- The service panel on top of a robot's outer arm. It also holds the cable conduit, the cable ties and the arm's plastic covers.
- Datum: elbow axis, x forward, z above the table.
- Rests on a cast pad at z = 200 with M4 threads at x = -49, y = ±9, and on a post with an M4 thread at x = 135, z = 295.
- Conduit swivel: M32 stem with lock nut on the elbow axis, seated at z = 321.
- Carries an M16 lamp, an M12 button, a 15-pin D-sub (opening 28 × 11.2 mm, screws 33.3 mm apart) and two M10 and two M8 air unions.
- Two cable bundles, Ø11, are tied at z = 255, y = ±29.
- The covers need eight M3 fixings: on top, in front, at both sides and at the back.
- Below: a 60 mm square motor on the axis up to z = 274; a brake at (70, 19) up to z = 296.
- 600 a year.

One strip of 2 mm S235, laser-cut and bent seven times, joins pad and post and needs no welding. A foot sits on the pad. A leg, 36 mm wide, rises behind the motor at x = -43.5 and leans forward to a level deck at z = 321, which sets the swivel's height. From x = 61 the deck falls at 20° and ends in a level tongue on the post. The slope turns the D-sub and air unions toward the tool and passes above the brake.

The deck is 55 mm wide, but 47 mm beside the swivel, to make room for the bends of two tabs. Its swivel hole is 32.5 mm for the stem and lock nut. Two wings on the leg, 69 mm across in all, have a slot each, so a tie goes through the slot and round the tip.

All eight cover fixings are clinch nuts in 4.2 mm holes, because no spanner reaches inside once a cover is on. Two of them sit in tabs bent down beside the deck. Some of the holes are drilled in a jig after bending.

The part in CadQuery (millimetres):

```python
"""User panel. One strip: foot, leg with two wings, the deck that shows, and a tongue to the post in front."""

import math
import cadquery as cq

CLEAR = {3: 3.4, 4: 4.5, 5: 5.5, 8: 9}
SHEET, BEND_R = 2, 2
CLINCH_D = 4.2  # hole for a self-clinching nut or standoff M3
DECK = 321
SWIVEL_THREAD = 32
WELL_TO = 113
TAIL_SCREWS = [(0, 222), (0, 270)]
PANEL_W, PANEL_LEG_W, PANEL_FOOT_W, PANEL_TONGUE_W = 55, 36, 30, 30
PANEL_FOOT_Z, PANEL_FOOT_X, PANEL_LEG_X, PANEL_KNEE, PANEL_REAR = 200, -53.5, -43.5, 279, -22.5
PANEL_BROW, PANEL_SLOPE, PANEL_TONGUE_Z, PANEL_END = 61, 20, 297, 155
PANEL_FOOT_SCREWS = [(-49, s * 9) for s in (-1, 1)]
PANEL_POST = (135, 0)
PANEL_TAB = (-18, -8, 308, 28.5)  # from, to, lower edge, outer face
TIE_Z = 255
WING, WING_SLOT = (34.5, 14), (23, 5)  # on the leg, for the ties: reach and height; place and height of the slot
HOOD_SCREWS, HOOD_NECK_SCREWS, HOOD_SIDE_SCREW = [(51.5, s * 22.5) for s in (-1, 1)], [(149.5, s * 9) for s in (-1, 1)], (-13.5, 314)
LAMP_AT, LAMP_THREAD, BUTTON_AT, BUTTON_THREAD = (38, -11.5), 16, (39, 12), 12
DSUB_AT, DSUB_CUTOUT, DSUB_PITCH = 11.5, (28, 11.2), 33.3  # DA-15, along the slope
FITTING_ROWS = (27.5, 42.5)
FITTING_Y = 9
FITTING_THREAD = {6: 10, 4: 8}
BULKHEAD_PLAY = 0.3  # in the hole of each part that a nut holds


def both_sides(half):
    """A closed outline from its half at +y."""
    return [*half, *[(x, -y) for x, y in reversed(half) if y]]


def centred(size, radius=2):
    return cq.Sketch().rect(*size).vertices().fillet(radius).reset()


PANEL_TONGUE_FROM = PANEL_BROW + (DECK - PANEL_TONGUE_Z) / math.tan(math.radians(PANEL_SLOPE))
PANEL_SIDE = [(PANEL_FOOT_X, PANEL_FOOT_Z + SHEET), (PANEL_LEG_X, PANEL_FOOT_Z + SHEET), (PANEL_LEG_X, PANEL_KNEE), (PANEL_REAR, DECK),
              (PANEL_BROW, DECK), (PANEL_TONGUE_FROM, PANEL_TONGUE_Z), (PANEL_END, PANEL_TONGUE_Z)]
SLOPE_SIN, SLOPE_COS = math.sin(math.radians(PANEL_SLOPE)), math.cos(math.radians(PANEL_SLOPE))
SLOPE = cq.Plane(origin=(PANEL_BROW, 0, DECK), xDir=(SLOPE_COS, 0, -SLOPE_SIN), normal=(SLOPE_SIN, 0, SLOPE_COS))
PANEL_DSUB_SCREWS = [(DSUB_AT, s * DSUB_PITCH / 2) for s in (-1, 1)]
PANEL_FITTINGS = {6: [(x, -FITTING_Y) for x in FITTING_ROWS], 4: [(x, FITTING_Y) for x in FITTING_ROWS]}
PANEL_OPENINGS = [((0, 0), SWIVEL_THREAD + 0.5), (LAMP_AT, LAMP_THREAD + BULKHEAD_PLAY), (BUTTON_AT, BUTTON_THREAD + BULKHEAD_PLAY)]
PANEL_NARROW = PANEL_TAB[3] - SHEET - BEND_R
PANEL_EDGE = [(PANEL_END, PANEL_TONGUE_W / 2), (WELL_TO + 9, PANEL_TONGUE_W / 2), (WELL_TO - 4, PANEL_W / 2), (14, PANEL_W / 2),
              (6, PANEL_NARROW - 1),
              (PANEL_REAR + 4.5, PANEL_NARROW - 1), (PANEL_REAR + 3, PANEL_LEG_W / 2), (PANEL_LEG_X - BEND_R, PANEL_LEG_W / 2),
              (PANEL_FOOT_X, PANEL_FOOT_W / 2)]


def bent_strip(points):
    """The section of a sheet whose left face runs through the points."""
    face = [cq.Vector(*p) for p in points]
    ways = [(b - a).normalized() for a, b in zip(face, face[1:])]
    inward = [cq.Vector(w.y, -w.x) for w in ways]
    back, bends = [face[0] + inward[0] * SHEET], []
    for corner, a, b in zip(face[1:], inward, inward[1:]):
        back.append(corner + (a + b) * (SHEET / (1 + a.dot(b))))
        inner, outer = (corner, back[-1]) if a.cross(b).z > 0 else (back[-1], corner)
        bends += [(inner, BEND_R), (outer, BEND_R + SHEET)]
    back.append(face[-1] + inward[-1] * SHEET)
    section = cq.Sketch().polygon([*back, *reversed(face), back[0]])
    for corner, radius in bends:
        section = section.vertices(cq.selectors.NearestToPointSelector(corner.toTuple())).fillet(radius).reset()
    return section


def panel_wings(middle):
    """The harness is tied to them, through a slot and round the tip; x runs across the leg and y up it."""
    (reach, high), (y, long) = WING, WING_SLOT
    return (
        cq.Workplane("YZ", origin=(PANEL_LEG_X, 0, middle))
        .placeSketch(centred((2 * reach, high)))
        .extrude(SHEET)
        .pushPoints([(-y, 0), (y, 0)])
        .placeSketch(centred((SHEET, long), 0.4))
        .cutBlind(SHEET)
    )


start, end, low, side = PANEL_TAB
plan = (
    cq.Workplane("XY", origin=(0, 0, PANEL_FOOT_Z))
    .polyline(both_sides(PANEL_EDGE))
    .close()
    .extrude(DECK - PANEL_FOOT_Z)
)
tabs = (
    cq.Workplane("YZ", origin=(start, 0, 0))
    .placeSketch(bent_strip([(-side, low), (-side, DECK), (side, DECK), (side, low)]))
    .extrude(end - start)
)
panel = (
    cq.Workplane("XZ")
    .placeSketch(bent_strip(PANEL_SIDE))
    .extrude(PANEL_W, both=True)
    .intersect(plan)
    .union(tabs)
    .union(panel_wings(TIE_Z))
)

# deck
panel = panel.copyWorkplane(cq.Workplane("XY", origin=(0, 0, DECK)))
for spot, diameter in PANEL_OPENINGS:
    panel = panel.pushPoints([spot]).hole(diameter, SHEET)
panel = panel.pushPoints(HOOD_SCREWS).hole(CLINCH_D, SHEET)

# tabs, leg, tongue and foot
panel = (
    panel.copyWorkplane(cq.Workplane("XZ", origin=(0, -side, 0)))
    .pushPoints([HOOD_SIDE_SCREW])
    .hole(CLINCH_D, 2 * side)
    .copyWorkplane(cq.Workplane("YZ", origin=(PANEL_LEG_X + SHEET, 0, 0)))
    .pushPoints(TAIL_SCREWS)
    .hole(CLINCH_D, SHEET)
    .copyWorkplane(cq.Workplane("XY", origin=(0, 0, PANEL_TONGUE_Z)))
    .pushPoints(HOOD_NECK_SCREWS)
    .hole(CLINCH_D, SHEET)
    .pushPoints([PANEL_POST])
    .hole(CLEAR[4], SHEET)
    .copyWorkplane(cq.Workplane("XY", origin=(0, 0, PANEL_FOOT_Z + SHEET)))
    .pushPoints(PANEL_FOOT_SCREWS)
    .hole(CLEAR[4], SHEET)
)

# slope
panel = (
    panel.copyWorkplane(cq.Workplane(SLOPE))
    .pushPoints([(DSUB_AT, 0)])
    .placeSketch(centred(DSUB_CUTOUT[::-1]))
    .cutBlind(-SHEET)
    .pushPoints(PANEL_DSUB_SCREWS)
    .hole(3 + BULKHEAD_PLAY, SHEET)
)
for size, spots in PANEL_FITTINGS.items():
    panel = panel.pushPoints(spots).hole(FITTING_THREAD[size] + BULKHEAD_PLAY, SHEET)

result = panel
```
